Each settling vessel for water samples needs a loose lid that keeps dust out while a probe works through it. The vessel is a cast tube, 70 mm outside, whose bore varies from 62.7 to 65.3 mm between deliveries, nominally 64. A vertical probe with a 10 mm tip comes down on the axis and may be a few millimetres off; between vessels, tips cross as low as 23 mm above the rim. The liquid stands 20 mm below the rim and contains iodine, often in sea water. Staff take the lid off by hand and wash it. With 24 to a machine, 960 are needed a year.

The varying bore rules out a press fit, so the lid simply lies on the rim and a plug centres it. The plug is 62.4 mm across and drops into the tightest tube with 0.3 mm to spare. It is 6 mm deep, well above the liquid. The disc over it is 68 mm across and rests on 2 mm of rim all round when centred at the nominal bore. In the widest tube it can slide 1.45 mm aside, and one edge then just leaves the rim, which a loose dust lid can bear. It stands 8 mm high, 15 mm below the crossing probes.

A 24 mm hole gives the 10 mm tip 7 mm on every side, or 5.5 mm with the lid pushed aside in the widest tube, and the lid still covers most of the surface. The plug's lower edge is chamfered 1 mm to find the bore, and the top edge likewise for the hand.

PP resists iodine and salt. At 960 a year I turn the caps from rod, plug side first, then part off and face the top; a mould can wait until the number grows.

CAD program (CadQuery, mm):

```python
"""Vessel cap."""

import cadquery as cq

CAP_D, CAP_T, CAP_CHAMFER = 68, 8, 1
CAP_PLUG, CAP_PLUG_D, CAP_HOLE = 6, 62.4, 24  # the plug drops into the narrowest cast tube

cap = (
    cq.Workplane("XY")
    .circle(CAP_D / 2)
    .extrude(CAP_T)
    .faces("<Z")
    .workplane()
    .circle(CAP_PLUG_D / 2)
    .extrude(CAP_PLUG)
    .faces("<Z or >Z")
    .edges()
    .chamfer(CAP_CHAMFER)
    .faces(">Z")
    .workplane()
    .hole(CAP_HOLE)
)

result = cap
```
